Sixteen small O-rings lie in open pockets on top of a pipette's cylinder block. Something must keep them there, guide the pistons in at assembly, and stand two guide tubes upright.

Origin: the block's top face, on the drive screw's axis.
- Pistons Ø1.9 at x = ±10, y = ±2, ±6, ±10, ±14. Rings: 1.9 bore, 0.7 cord.
- Block posts Ø6 at (0, ±12.5), tops at z = −4.9. A cross web at y = −12.5 reaches z = −7.4.
- Guide tubes Ø3.96 on the same axes, lower ends at z = −3.7, each clamped down by an M2 screw through it into the post.
- The piston plate comes down to z = 1.5, its lower stop. Its Ø5.54 bushes then reach z = −1.5, and a cup and legs within 12.6 × 9 mm pass through the middle.

The rings drag with 7 N in all; a motor fault can push the plate down with 57 N. Greased, 15 to 35 °C, 3,000 a year.

One PEI moulding covers the rings and aligns the tubes with the block, so pistons, seals and guides share one reference. PEI keeps its size and stands up to the stop load.

The plate is 25 × 34 mm and 1.5 thick; its top face is the lower stop. Each piston hole is Ø2.2, small enough to hold the ring and 0.15 mm clear of the piston. It opens to a Ø3.1 funnel, because sixteen pistons have to find their seals at the same time.

Two Ø8.4 bosses hang below. Each has a 6.1 mm socket, 2 mm deep, that finds the block's post, and above it a 4.1 mm socket for the tube. The 1.2 mm floor between them is what the tube clamps. Wells of about 6 mm above the sockets let the bushes dip in with 0.2 mm to spare, which saves height. A 14 × 16 mm window clears the cup and legs.

The model, in CadQuery:

```python
"""Seal retainer. Its two bosses find the block's posts and hold the guide tubes upright; funnels lead the pistons into their seals.

The part's z = 0 is the block's top face, which lies at BANK_TOP in the whole pipette's heights; the drive screw's axis stands at y = AXIS_Y = -3.
"""

from math import radians, tan
import cadquery as cq

DRAFT = 0.6  # degrees, on the bosses' outsides and the bushes' wells
PLAY = 0.2
CHANNELS = 16
BANK_TOP = 58.2
AXIS_Y = -3
BANK_X = 10
BORE_PITCH = 4
BORE_D = 2.1
CYLINDERS = [(side * BANK_X, AXIS_Y + (k - 3.5) * BORE_PITCH) for k in range(CHANNELS // 2) for side in (1, -1)]
BANK = (5, 33)
RETAINER_T = 1.5
GUIDES = [(0, AXIS_Y - 12.5), (0, AXIS_Y + 12.5)]
GUIDE_BORE = 2.4
BUSH_D = 5.54
BUSH = 12
BUSH_BOSS = 9
GUIDE_SEAT_D = 4.1
RETAINER_SEAT = 2
BUSH_WELL_Z = BANK_TOP + RETAINER_T - (BUSH - BUSH_BOSS) - PLAY  # the bushes dip into wells of the retainer
GUIDE_Z = BUSH_WELL_Z - RETAINER_SEAT
POST_D, POST_TOP, POST_SKIRT = 6, GUIDE_Z - 1.2, 2


def turned(*profile):
    """A solid of revolution about z from (radius, z) corners."""
    return cq.Workplane("XZ").polyline(profile).close().revolve(360, (0, 0), (0, 1)).val()


def plate(width, height, radius):
    """A plate of the retainer's thickness with rounded corners."""
    return (
        cq.Workplane("XY")
        .center(0, AXIS_Y)
        .rect(width, height)
        .extrude(RETAINER_T)
        .edges("|Z")
        .fillet(radius)
    )


skirt, bore = POST_TOP - POST_SKIRT - BANK_TOP, BORE_D / 2 + 0.05
slope = tan(radians(DRAFT))
seat_z, well_z = GUIDE_Z - BANK_TOP, BUSH_WELL_Z - BANK_TOP
well_r, skirt_r = (BUSH_D + 0.45) / 2, (POST_D + 0.1) / 2

boss = turned((0, 0), (4.2, 0), (4.2 + skirt * slope, skirt), (0, skirt))
funnel = turned((0, 0), (bore, 0), (bore, 0.8), (bore + 0.45, RETAINER_T), (0, RETAINER_T))
guide = turned(
    (0, skirt),
    (skirt_r, skirt),
    (skirt_r, skirt + POST_SKIRT),
    (GUIDE_BORE / 2, skirt + POST_SKIRT),
    (GUIDE_BORE / 2, seat_z),
    (GUIDE_SEAT_D / 2, seat_z),
    (GUIDE_SEAT_D / 2, well_z),
    (well_r - (RETAINER_T - well_z) * slope, well_z),
    (well_r, RETAINER_T),
    (0, RETAINER_T),
)

bosses = cq.Workplane("XY").pushPoints(GUIDES).eachpoint(lambda loc: boss.moved(loc))
funnels = cq.Workplane("XY").pushPoints(CYLINDERS).eachpoint(lambda loc: funnel.moved(loc))
guides = cq.Workplane("XY").pushPoints(GUIDES).eachpoint(lambda loc: guide.moved(loc))

result = (
    plate(2 * BANK_X + BANK[0], BANK[1] + 1, 2.5)
    .cut(plate(14, 16, 1.5))
    .union(bosses)
    .cut(funnels)
    .cut(guides)
)
```
